Twelve M12 socket screws of class 12.9 on a 110 mm circle hold a robot's upper arm to its shoulder reducer, and their heads would bear on cast aluminium that yields at about 200 MPa. Design what goes between. The joint must carry 2,695 N m by friction, at a coefficient of 0.15. The heads' seat is the floor of a round recess of 134 mm, concentric with the screws; an earth terminal occupies the floor out to 37 mm radius, and cables pass 24 mm above it. Heads are 18 mm across and 12 high. Yearly need: 1,200 arms, with one such joint each.

Friction asks at least 2,695 / (12 × 0.055 × 0.15) = 27 kN from each screw. A bare head has 111 mm² of bearing face, so the casting would see 245 MPa and sink in.

One steel ring under all twelve heads solves this, and can't be left out at a single screw as a loose washer can. At 6.35 mm thick it spreads each force at 30° to a circle of about 25 mm, of which some 350 mm² lie under the ring, and at 27 kN the pressure falls to 78 MPa. Fully tightened, though, each screw would pull about 72 kN and press the casting with 206 MPa, so the screws are set to 90 N m. With friction of 0.10 to 0.16 in threads and under heads, that gives 35 to 53 kN: enough for the joint, and at most 151 MPa on the casting. Ring and heads together stand 18.4 mm high, 5.6 below the cables.

The outside is 133 mm, to drop into the recess. The 85 mm bore clears the earth terminal by 5.5 mm and leaves 5.75 mm of metal inside the 13.5 mm holes. The ring is flat with plain holes, so it is laser cut from C45 plate, tumbled to take off the burrs, and blackened.

CAD program (build123d, mm):

```python
"""J2 clamp ring."""

import math
from dataclasses import dataclass
from build123d import *

UPPER_ARM = 730
CLEARANCE = {3: 3.4, 4: 4.5, 5: 5.5, 6: 6.6, 8: 9, 10: 11, 12: 13.5}
CENTRE = ((0, 0),)


@dataclass(frozen=True)
class Reducer:
    """A reducer with its own output bearing: the case's seat at z = 0, the output face at z = length."""
    ratio: float
    outer: float
    flange: float
    pilot: float
    pilot_high: float
    nose: float
    nose_end: float
    output: float
    length: float
    back: float
    bore: float
    case_screws: tuple  # count, circle, size
    output_screws: tuple
    dowel: int
    grams: int
    torques: tuple  # N m that it bears: lasting, and in speeding up
    drain: tuple = ()  # radius, angle and bore of the grease way through a hollow unit's carrier


RV2 = Reducer(111, 244, 24, 184, 14, 182, 37, 150, 45, -26, 42, (12, 220, 12), (12, 110, 12), 8, 17400, (1078, 2695))
HUBS = [(0, 96, 173, 136), (UPPER_ARM, 77, 173, 110)]  # z, radius, far face, mouth
HUB_RING = (24, 6.35)


def polar(radius, degrees, about=(0, 0)):
    return about[0] + radius * math.cos(math.radians(degrees)), about[1] + radius * math.sin(math.radians(degrees))


def ring(count, circle, start=0):
    return [polar(circle / 2, start + 360 * k / count) for k in range(count)]


def output_spots(unit):
    return ring(*unit.output_screws[:2])


def circles(plane, d, spots=CENTRE):
    with BuildSketch(plane) as sketch:
        with Locations(*spots):
            Circle(d / 2)
    return sketch.sketch


def disc(d, start, end, plane=Plane.XY, spots=CENTRE, mode=Mode.ADD):
    return extrude(circles(plane.offset(start), d, spots), end - start, dir=plane.z_dir, mode=mode)


hub = 0
unit = RV2

outer = HUBS[hub][3] - 3
with BuildPart() as plate:
    disc(outer, 0, HUB_RING[1])
    disc(outer - 2 * HUB_RING[0], 0, HUB_RING[1], mode=Mode.SUBTRACT)
    disc(CLEARANCE[12], 0, HUB_RING[1], spots=output_spots(unit), mode=Mode.SUBTRACT)

result = plate.part
```
